There is a visible gap between a toy drone's rotor housing and the propeller above it, and grass and hair find their way in. Please design a cover that turns with the shaft.

The datum is the top of the shaft's flange, which is 3.7 mm across. From it a hexagon rises, 3.0 mm across flats. The housing's top is 0.4 mm below the datum and has a 4.3 mm opening round the flange. The propeller's hub starts 0.9 mm above the datum and is 6.6 mm across. At one corner of the hexagon a moulding stub hangs from the hub, 2.2 mm from the axis, and needs a free circle of 1.1 mm.

The cover is dropped on by hand before the propeller and carries nothing but its own weight, at up to 7,200 rpm. It must not hold the propeller up. Four per craft, 240,000 a year.

A flat disc is enough against stalks of grass, but it does not keep hair out. It narrows the gap from 1.3 mm to the 0.4 mm under the disc, and a hair is about 0.07 mm thick. No disc that runs clear of the housing would stop one, so the owner's leaflet must say how to clear it: battery out, propeller and disc off, and pull away what has wound round the shaft.

I make the disc 0.8 mm thick, so 0.1 mm stays free under the hub and the propeller seats on the shaft, not on the disc. At 6.2 mm across it reaches past the 4.3 mm opening and hides under the hub.

The hexagon hole is 3.16 mm across flats, which drops over the shaft and turns with it. Against the 3.7 mm flange that leaves a ledge of 0.27 mm at each flat. It is narrow, but the disc only has to lie there.

The stub needs one relief, yet I cut six of 1.1 mm, one at every corner of the hexagon. Then the assembler can drop the disc on any way round. The rim behind each relief is 0.35 mm, the thinnest place in the piece.

Moulded acetal suits it: it fills thin rims, is tough, and slides if the disc ever rubs the housing.

CAD program (build123d, mm):

```python
"""Shaft collar."""

from build123d import *

HEX_AF = 3
GATE_R, GATE_RELIEF_D = 2.2, 1.1  # the propeller is gated under its hub, off a corner of the hexagon; the stub stands free in a relief of the collar
COLLAR_D = 6.2
COLLAR_T = 0.8

with BuildPart() as collar:
    with BuildSketch():
        Circle(COLLAR_D / 2)
        RegularPolygon(HEX_AF / 2 + 0.08, 6, major_radius=False, mode=Mode.SUBTRACT)
        with PolarLocations(GATE_R, 6):  # one at every corner, so that it goes on any way round
            Circle(GATE_RELIEF_D / 2, mode=Mode.SUBTRACT)
    extrude(amount=COLLAR_T)

result = collar.part
```
